A 12 kg battery frame slides 120 mm along this shaft and also swings with it ±50° about a glider's long axis. All positions run forward from the inner face of the aft end plate. Two end plates, 8 mm thick with 22 mm bores, have inner faces at 0 and 368 mm; a gear of the same bore lies against the front one, to 384 mm. Ball bearings of 20 mm bore and 7 mm width occupy -19 to -12 mm and 394 to 401 mm. The battery's plastic bushes have 25.2 mm bores. Two 5 mm cables and one of 2.5 mm pass through the middle. The hull shortens slightly at depth, and the front bearing must keep the shaft when the assembly is drawn out. It runs dry; 30 a year.

The shaft is a beam, a slide and a cable duct at once. I take 6061-T6 tube, turn the steps, grind the slide and journals between centres, and hard anodise them for the dry bushes.

The slide is 25 mm across with a 14 mm bore. With the whole 118 N at mid-span of 413 mm, it bends by about 0.15 mm and sees 12.2 N m / 1,383 mm³ = 9 MPa. Stiffness governs, not strength.

The 25 mm part is exactly 368 mm long, so its shoulders space the end plates. Seats of 22 mm carry plates and gear, and the journals drop to 20 mm. Their shoulders stop 0.4 mm short of each bearing, which leaves room for the hull to shorten. A circlip groove ahead of the front bearing keeps the shaft in place. Both ends of the bore are chamfered for the cables.

The part in OpenSCAD (millimetres):

```openscad
// Roll shaft.

$fn = 96;

EDGE = 0.5;  // lead-in chamfer
JOINT = 806;
BATTERY_LENGTH = 448;
SPIDER_SEAT = 20;
INNER_FLANGE = 12;
CONE_AT = JOINT + BATTERY_LENGTH;
PITCH_TRAVEL = 120;
FRAME_T = 10;
PLATE_T = 8;
PACK_PLATE_T = 6;
SPIDER_AT = JOINT + SPIDER_SEAT - FRAME_T;
BULKHEAD_AT = CONE_AT - INNER_FLANGE - FRAME_T;
ROLL_BEARING = [20, 23.8, 32, 7];
CELL_LAYER = 114;
PACK_LENGTH = 2 * CELL_LAYER;
BUSH_FLANGE = 1.5;
BUFFER = 2.5;
ROD_AT = SPIDER_AT + FRAME_T + 4 + PLATE_T;
ROD_LENGTH = PACK_LENGTH + PITCH_TRAVEL + 2 * (PACK_PLATE_T + BUSH_FLANGE + BUFFER);
SHAFT_D = 25;
SHAFT_SEAT = 22;
SHAFT_BORE = 14;
END_PLAY = 0.4;
SHAFT_AFT = SPIDER_AT + FRAME_T + END_PLAY - ROD_AT;
SHAFT_FORE = BULKHEAD_AT - END_PLAY - ROD_AT;
JOURNAL = 9;
FORE_JOURNAL = 11.5;
JOURNAL_R = ROLL_BEARING[0] / 2 - 0.005;
SEAT_R = SHAFT_SEAT / 2 - 0.01;
CIRCLIP_AT = BULKHEAD_AT + ROLL_BEARING[3] + END_PLAY + 0.2;
CIRCLIP_GROOVE_R = 9.5;
CIRCLIP_GROOVE_W = 1.3;
SHAFT_OUT = [
    [JOURNAL_R - EDGE, SHAFT_AFT - JOURNAL],
    [JOURNAL_R, SHAFT_AFT - JOURNAL + EDGE],
    [JOURNAL_R, SHAFT_AFT],
    [SEAT_R - 0.3, SHAFT_AFT],
    [SEAT_R, SHAFT_AFT + EDGE],
    [SEAT_R, 0],
    [SHAFT_D / 2, 0],
    [SHAFT_D / 2, ROD_LENGTH],
    [SEAT_R, ROD_LENGTH],
    [SEAT_R, SHAFT_FORE - EDGE],
    [SEAT_R - 0.3, SHAFT_FORE],
    [JOURNAL_R, SHAFT_FORE],
    [JOURNAL_R, SHAFT_FORE + FORE_JOURNAL - EDGE],
    [JOURNAL_R - EDGE, SHAFT_FORE + FORE_JOURNAL]
];
SHAFT_IN = [
    [SHAFT_BORE / 2 + 1, SHAFT_AFT - JOURNAL],
    [SHAFT_BORE / 2, SHAFT_AFT - JOURNAL + 1],
    [SHAFT_BORE / 2, SHAFT_FORE + FORE_JOURNAL - 1],
    [SHAFT_BORE / 2 + 1, SHAFT_FORE + FORE_JOURNAL]
];

// A turned shape's section from its (radius, z) corners.
module half_section(outside, inside) {
    polygon(concat(outside, [for (i = [len(inside) - 1 : -1 : 0]) inside[i]]));
}

module annulus(r, width) {
    difference() {
        circle(r + width / 2);
        circle(r - width / 2);
    }
}

module shaft() {
    difference() {
        rotate_extrude()
            half_section(SHAFT_OUT, SHAFT_IN);
        translate([0, 0, CIRCLIP_AT - ROD_AT])
            linear_extrude(CIRCLIP_GROOVE_W)
                annulus(CIRCLIP_GROOVE_R + 1, 2);
    }
}

shaft();
```
